- The cross bar by which a person pushes a floor robot while teaching it a route.
- Held by two upright aluminium plates, 4 mm thick, with 25.3 mm bores; their outer faces are 54 mm either side of the middle.
- Takes bought rubber grips made for a 25 mm bar, one hand on each side, and push-in end plugs.
- A hand may push with 150 N, at worst at one end.
- Should not reach past the robot's 550 mm wide body, even with plugs fitted.
- Folded away most of the time; indoor use.
- 200 a year.

Grips and bores settle the outside at 25 mm. Length and wall are open. A gloved hand needs room to shift, so the bar runs 240 mm each way: 186 mm of grip per side, and 480 mm in all, well inside the body.

With 150 N at the very end, the bar bends at the plate's face: 150 × 186 = 27,900 N mm. A 3 mm wall gives a section modulus of 1,022 mm³, so the stress is 27 MPa. The bar is welded to both plates, and 6063-T6 softens there to a yield strength of roughly 65 MPa, which still leaves a factor of 2.4. The wall also gives the weld something to bite on.

The part is plain drawn tube, sawn square. It has no holes or bends: the weld holds it, the grips press on, and the open ends take the plugs. It is powder coated together with the arm it belongs to.

The model, in OpenSCAD:

```openscad
// Handlebar.

$fn = 96;

BAR_D = 25;
BAR_WALL = 3;
BAR_W = 240;
eps = 0.01;

// A rod along the x axis.
module rod(d, x0, x1) {
    translate([x0, 0, 0])
        rotate([0, 90, 0])
            cylinder(d = d, h = x1 - x0);
}

difference() {
    rod(BAR_D, -BAR_W, BAR_W);
    rod(BAR_D - 2 * BAR_WALL, -BAR_W - eps, BAR_W + eps);
}
```
